Design the upright that holds the copper bars of a battery cabinet above a steel deck, 1,200 a year. Seen from the front, and measured from the deck and the upright's centre line, it takes M8 insulators 25 mm across: 30 mm long ones at 72 mm right, 28 mm up and at 72 mm left, 124 mm up, and 60 mm long ones 72 mm either side, 76 mm up; an earth bar 25 mm wide bolts directly to it with M8 at the centre, 180 mm up. Live bars pass 30 mm in front of its face, 8 mm above the deck. The bay is 214 mm high, with a wall 115 mm to the right, and a fitter tightening the bolts to 17.5 Nm may lean on any of them with 100 N.

Leaning on the earth bolt is the worst case: 100 N at 180 mm is 18 Nm. A flat 2 mm plate on a folded foot would reach about 160 MPa, too much for soft galvanised sheet. With a 40 mm cheek folded back along each side and welded to the deck, the stress falls to about 22 MPa.

The cheeks point backward, away from the copper, and leave room between them for a socket on the insulators' bolts. The foot points forward but ends 7 mm short of the live bars. At 176 mm wide the plate backs the insulators fully, and at 195 mm high it backs the whole earth bar.

The earth bar's bolt goes into a clinched M8 nut, so it is tightened from the front alone. The insulator holes are 9 mm and the same on both sides, so two of the six stay empty. Laser cutting and folding suit the number.

The model, in CadQuery:

```python
"""Bar support."""

import cadquery as cq

FRAME_T = 2
M3, M4, M5, M6, M8, M10 = 3, 4, 5, 6, 8, 10  # ISO metric threads
CLEAR = {M3: 3.4, M4: 4.5, M5: 5.5, M6: 6.6, M8: 9, M10: 11}
NUT_SEAT = {M5: 6.4, M6: 8.75, M8: 10.5}
TERMINAL_Z = (28, 124)
MOUNT_FOOT = 25
CHEEK = 40
EARTH_Z = 180
INSULATOR_X = 72
SUPPORT = (176, 195)
MIDDLE_Z = sum(TERMINAL_Z) / 2
FRONT = "XZ"
SIDES = (-1, 1)


def upright(w, h, t, cheek):
    """Stands on the deck by a foot toward +y and two cheeks toward -y."""
    x, relief = w / 2, 2.5 * t
    foot = (
        cq.Workplane("YZ")
        .polyline([(0, h), (0, 0), (MOUNT_FOOT, 0), (MOUNT_FOOT, t), (t, t), (t, h)])
        .close()
        .extrude(x - relief, both=True)
        .edges(cq.selectors.NearestToPointSelector((0, t, t)))
        .fillet(t)
        .edges("<Y and <Z")
        .fillet(2 * t)
    )
    inside = (
        cq.Workplane(origin=(0, -cheek, relief))
        .box(w - 2 * t, cheek, h - relief, centered=(True, False, False))
        .edges("|Z and >Y")
        .fillet(t)
    )
    channel = (
        cq.Workplane(origin=(0, -cheek, relief))
        .box(w, cheek + t, h - relief, centered=(True, False, False))
        .edges("|Z and >Y")
        .fillet(2 * t)
        .cut(inside)
    )
    cheek_ends = (
        cq.Workplane()
        .pushPoints([(s * (w - t) / 2, -(cheek + relief) / 2) for s in SIDES])
        .rect(t, cheek - relief)
        .extrude(relief)
    )
    return channel.union(foot).union(cheek_ends)


# Carries the insulators of the output bars and the collectors, and the earth bar
holes = (
    cq.Workplane(FRONT)
    .pushPoints([(s * INSULATOR_X, z) for s in SIDES for z in (*TERMINAL_Z, MIDDLE_Z)])
    .circle(CLEAR[M8] / 2)
    .extrude(FRAME_T, both=True)
)
earth_hole = (
    cq.Workplane(FRONT)
    .center(0, EARTH_Z)
    .circle(NUT_SEAT[M8] / 2)
    .extrude(FRAME_T, both=True)
)

result = upright(*SUPPORT, FRAME_T, CHEEK).cut(holes).cut(earth_hole)
```
